- Shields the motor end of a drone arm from knocks; 3,000 a year, in rain and crop spray. It mustn't hold water.
- Datum: the ground under the motor's axis, z up. The arm tube runs along +y at z = 33 mm.
- Goes on after the motor, from below, round a cast mount: a 50 mm barrel on the tube's axis, y -38.5 to 45; under it a clamp lug within x ±11, down to z = 0; and a deck 76 x 56 mm at z 66 to 72.
- The mount offers four M3-tapped bosses, 8 mm across: faces at x ±29, y ±33, z 33.
- Two screw heads at x ±30, y 0, z 27 must stay in reach.
- A lamp 25 mm wide, y -59.5 to -38.5, reaches down to z = 3 and shines downward.
- Motor base: 120 mm across, from z = 77.5. The rotor spins above z = 85.
- Terminal hood with its supports: 49 mm wide, from y = 71.5 rearward, z 53 to 78.

Foam takes knocks at little weight, so the guard is a thick foam moulding and not a shell. It goes on from below, so its whole inside is open at the top and one mould half can form it. The channel is 50.6 mm wide at the barrel and widens upward, which also clears the hood. The well round the motor base has a radius of 61.5 mm, 1.5 mm clear, and the rim ends over 2 mm below the rotor.

A 30 mm slot along the belly passes the clamp lug and lets the lamp shine out and water run off. Ahead of the lamp stand about 13 mm of foam. A port of about 21 mm on each side reaches the screw heads and lets air in.

Foam creeps under a screw, so the holes take 4.5 mm spacers that carry the clamping. The heads go into 9 mm pockets, seated at x = 37 in front and 35 at the rear, and all four sink in. In front the foam ends near x = 40.5, and a button head on its washer is 2.15 mm high: on a seat at x = 39 it would stand about 0.7 mm out, and the seat's lower edge would run out of the foam. The front spacers are therefore 8 mm long, and their screws M3 x 14, which reach 5.5 mm into the bosses. Slides form ports and pockets.

CAD program (FreeCAD, mm):

```python
"""Guard."""

import math

import FreeCAD as App
import Part
from FreeCAD import Vector

TUBE_Z = 33                       # tube axis above the floor; the tube runs along +y
SOCKET_R = 25
SOCKET_FRONT = -38.5
GUARD_SCREW_Y, BOSS_X, BOSS_D = (-33, 33), 29, 8
LOCK_Z, LOCK_X, LOCK_BOSS_D = -6, 28.5, 7
GUARD = [(0, -66, 15, 22, -60, 15, 14, 58), (0.8, -72, 19, 28.5, -65.5, 19, 18, 62), (9, -73.5, 21, 34, -65.5, 23, 22.5, 66),
         (22, -74.5, 22, 39, -63, 31.5, 31.5, 68), (37, -75.5, 23, 44.5, -59.5, 41, 41, 74), (43, -76, 23.5, 47.5, -57.5, 47, 46.5, 86),
         (49, -76.7, 24, 52, -55, 63, 50.5, 90), (55, -77.5, 25, 55.5, -53.5, 70, 51.5, 91), (62, -78, 25.5, 56.5, -53.5, 71, 52, 91.5),
         (69, -77.5, 25, 55.5, -53.5, 70.5, 51.5, 91), (76, -77, 25, 54.5, -53, 69.5, 51, 90.5), (80.6, -76, 24.5, 53.3, -52.5, 68.5, 50, 89.5),
         (81.3, -72, 23, 50.5, -50, 65.5, 46.5, 86)]
GUARD_PARTING, GUARD_RISE = 62, 0.016
BELLY_Z, BELLY_RAMP = 8, (-33, -56)
GUARD_SLOT_X, GUARD_SLOT_FRONT, GUARD_WELL_R = 15, -61, 61.5
GUARD_SEAT_X, GUARD_POCKET_D, PORT_D, PORT_Z = (37, 35), 9, 21, 32.5
GUARD_SPACER_D = 4.5              # the screws clamp through spacers, and not through the foam


def lean(height, angle):
    return height * math.tan(math.radians(angle))


def polygon(points):
    return Part.Face(Part.makePolygon(points + points[:1]))


def rounded(width, length, r, y, z):
    """The outline of a rounded rectangle, centred in x, with its front at that y."""
    x, front, back = width / 2 - r, y + r, y + length - r
    centres = [(x, back), (-x, back), (-x, front), (x, front)]
    arcs = [Part.makeCircle(r, Vector(cx, cy, z), Vector(0, 0, 1), 90 * i, 90 * i + 90) for i, (cx, cy) in enumerate(centres)]
    edges = []
    for arc, following in zip(arcs, arcs[1:] + arcs[:1]):
        edges += [arc, Part.makeLine(arc.Vertexes[-1].Point, following.Vertexes[0].Point)]
    return Part.Wire(edges)


def drafted(width, length, r, y, z, amount, angle):
    """A rounded block that narrows upward (widens, if the angle is negative)."""
    grow = -lean(amount, angle)
    return Part.makeLoft([rounded(width, length, r, y, z),
                          rounded(width + 2 * grow, length + 2 * grow, r + grow, y - grow, z + amount)], True, True)


def turned(profile):
    """A ring from its (radius, height) corners."""
    return polygon([Vector(0, r, z) for r, z in profile]).revolve(Vector(0, 0, 0), Vector(0, 0, 1), 360)


def peg(d, start, way, length, angle):
    """A drafted round boss or core pin, d across at its start."""
    r = d / 2
    return Part.makeCone(r, r - lean(length, angle), length, Vector(*start), Vector(*way))


def faired(rows, count, columns):
    """Rounds a table of sections off and gives it at even steps, measured in those columns, so that a loft through it doesn't ripple."""
    for _ in range(4):
        cuts = [[a + share * (b - a) for a, b in zip(p, q)] for p, q in zip(rows, rows[1:]) for share in (0.25, 0.75)]
        rows = [rows[0], *cuts[1:-1], rows[-1]]
    run = [0]
    for p, q in zip(rows, rows[1:]):
        run.append(run[-1] + math.hypot(*[q[c] - p[c] for c in columns]))
    even = []
    for k in range(count):
        at = k * run[-1] / (count - 1)
        i = next((j for j, length in enumerate(run) if length > at), len(run) - 1)
        share = (at - run[i - 1]) / (run[i] - run[i - 1])
        even.append([a + share * (b - a) for a, b in zip(rows[i - 1], rows[i])])
    return even


def guard_section(z, nose, nose_x, corner_x, corner_y, half, rear_x, rear):
    side = [(nose_x, nose), (corner_x, corner_y), (0.35 * corner_x + 0.65 * half, -32), (half, 0), (0.75 * half + 0.25 * rear_x, 32), (rear_x, rear - 18), (rear_x, rear), (0.7 * rear_x, rear)]
    rise = GUARD_RISE * max(z - GUARD_PARTING, 0) / (GUARD[-1][0] - GUARD_PARTING)
    poles = [Vector(x, y, z + rise * y) for x, y in side[::-1] + [(-x, y) for x, y in side]]
    knots = [float(k) for k in range(len(poles) + 1)]
    curve = Part.BSplineCurve()
    curve.buildFromPolesMultsKnots(poles, [1] * len(knots), knots, True, 3)
    return Part.Wire([curve.toShape()])


def guard_skin():
    skin = Part.makeLoft([guard_section(*row) for row in faired(GUARD, 41, (0, 1, 5))], True, False, False, 8)
    corners = [(BELLY_RAMP[1] - 12, -5), (120, -5), (120, BELLY_Z), (BELLY_RAMP[0], BELLY_Z)]
    belly = polygon([Vector(-60, y, z) for y, z in corners]).extrude(Vector(120, 0, 0))
    bend = Vector(0, BELLY_RAMP[0], BELLY_Z)
    belly = belly.makeFillet(25, [e for e in belly.Edges if (e.CenterOfMass - bend).Length < 0.01])
    return skin.cut(belly)


def guard_room():
    """All that the mould's core takes out: the guard goes on from below, and air comes in by the slot and the ports."""
    top, trough = 90, SOCKET_R + 0.3
    wide = trough + lean(top - TUBE_Z, 1)
    left, right = Vector(-trough, 110, TUBE_Z), Vector(trough, 110, TUBE_Z)
    outline = Part.Wire([Part.Arc(left, Vector(0, 110, TUBE_Z - trough), right).toShape(),
                         Part.makeLine(right, Vector(wide, 110, top)),
                         Part.makeLine(Vector(wide, 110, top), Vector(-wide, 110, top)),
                         Part.makeLine(Vector(-wide, 110, top), left)])
    room = Part.Face(outline).extrude(Vector(0, -160, 0))

    front, back = SOCKET_FRONT - 0.3, SOCKET_FRONT - 0.3 + 145
    plan = polygon([Vector(-40, front, 0), Vector(-40, back, 0),
                    Vector(-40, back + lean(top, 1), top), Vector(-40, front - lean(top, 1), top)])
    room = room.common(plan.extrude(Vector(80, 0, 0)))

    slot = drafted(2 * GUARD_SLOT_X, 160, 3, GUARD_SLOT_FRONT + 0.4, -1, top + 1, -1)
    ways = []
    for y, bottom, reach in [(y, TUBE_Z - BOSS_D / 2, BOSS_X) for y in GUARD_SCREW_Y] + [(0, TUBE_Z + LOCK_Z - LOCK_BOSS_D / 2, LOCK_X + 1.9)]:
        ways.append(drafted(2 * (reach - lean(BOSS_D / 2, 1)), BOSS_D + 4, 1.5, y - (BOSS_D + 4) / 2, bottom - 0.3, top - bottom, -1))
    well = turned([(0, 46), (31, 46), (52, 64), (57.5, 73), (GUARD_WELL_R, 76.5), (GUARD_WELL_R + 0.5, top), (0, top)])
    ledge = drafted(84, 48, 10, 30, 77, top - 77, -5)
    return room.multiFuse([slot, *ways, well, ledge]).removeSplitter()


def guard_pins():
    """The port and the two screw pockets of the -x side, which a slide forms."""
    way = (-1, 0, 0)
    pins = [peg(PORT_D - 0.6, (-20, 0, PORT_Z), way, 70, -1)]
    for y, seat in zip(GUARD_SCREW_Y, GUARD_SEAT_X):
        pins.append(peg(GUARD_SPACER_D - 0.2, (-20, y, TUBE_Z), way, seat - 20, -1))
        pins.append(peg(GUARD_POCKET_D, (-seat, y, TUBE_Z), way, 90 - seat, -1))
    return pins[0].multiFuse(pins[1:])


guard = guard_skin().cut(guard_room())
pins = guard_pins()
for side in (pins, pins.mirror(Vector(0, 0, 0), Vector(1, 0, 0))):
    guard = guard.cut(side)

result = guard
Part.show(result)
```
